Needed: a piston for a double-acting air cylinder, 3,000 a year. Take z = 0 at its front face, with +z to the rear.
- Barrel: 25 mm, anodised aluminium, greased.
- Rod: 9.98 mm, enters from the front and ends at z 5, with an M5 thread 12 deep. An O-ring on the rod, at z 1.7–3.7, must seal inside the piston.
- It carries a two-way seal 25 × 18 × 2.5, a split wear ring 2 wide and 1.5 thick, and a split magnet ring 24 × 16 × 3.
- At each end of travel it lands on a rubber ring, 12 mm inside and 19.9 outside, with up to 2.5 kN.
- At the rear end of travel a 3 mm air hole opens in the barrel at z 10–13 and must stay free.
- Length: up to 14 mm. Air: 0.85 MPa.

Three rings, a rod socket and a screw have to share a short length, so they overlap: the socket lies inside the wear ring and seal, and the countersink inside the magnet. That makes the piston 11.5 mm long.

I turn it from 6061-T6 and anodise it. The socket, outside and grooves are cut in one chucking, so the wear ring runs true to the rod. The head is 24.6 mm across, while the wear ring on its 21.9 mm root stands at 24.9 mm, so plastic touches the barrel before metal does. Each groove is 0.15 mm wider than its ring.

From z 7.35 the tail is only 22 mm across. The split magnet opens over it, and air from the rear hole gets past.

Both landing faces stay flat outside 12 mm: the M5 countersink is 11.6 mm wide and the socket's mouth 11 mm. Between them 3.45 mm of straight hole remains.

The model, in CadQuery:

```python
"""Piston. Along +Z from its front face. The tail is slimmer, so that air from the rear port passes it."""

import cadquery as cq

BORE = 25
EDGE, BREAK = 0.5, 0.3  # lead-in chamfer; broken edge
LEAD_ANGLE = 30  # from the axis, of the cone at the socket's mouth that the rod's O-ring passes
M5_CLEAR = 5.5
ROD_BORE = 10.03
PISTON_L, PISTON_D, PISTON_TAIL_D, PISTON_SOCKET, PISTON_CSK_D = 11.5, 24.6, 22, 5, 11.6
PISTON_SEAL_BORE = 18
WEAR_GROOVE, SEAL_GROOVE, MAGNET_GROOVE = (0.9, 2.15, 21.9), (3.85, 2.65, PISTON_SEAL_BORE), (7.35, 3.15, 16)

tail = MAGNET_GROOVE[0]
piston = (
    cq.Workplane("XY")
    .circle(PISTON_D / 2)
    .extrude(tail)
    .faces(">Z")
    .workplane()
    .circle(PISTON_TAIL_D / 2)
    .extrude(PISTON_L - tail)
    .faces("<Z or >Z")
    .edges()
    .chamfer(BREAK)
)
for z, width, root in (WEAR_GROOVE, SEAL_GROOVE, MAGNET_GROOVE):
    groove = cq.Workplane("XY").workplane(offset=z).circle(BORE / 2).circle(root / 2).extrude(width)
    piston = piston.cut(groove)

piston = (
    piston.faces("<Z")
    .workplane()
    .cskHole(ROD_BORE, ROD_BORE + 2 * EDGE, 2 * LEAD_ANGLE, depth=PISTON_SOCKET)
    .faces(">Z")
    .workplane()
    .cskHole(M5_CLEAR, PISTON_CSK_D, 90, depth=PISTON_L)
)

result = piston
```
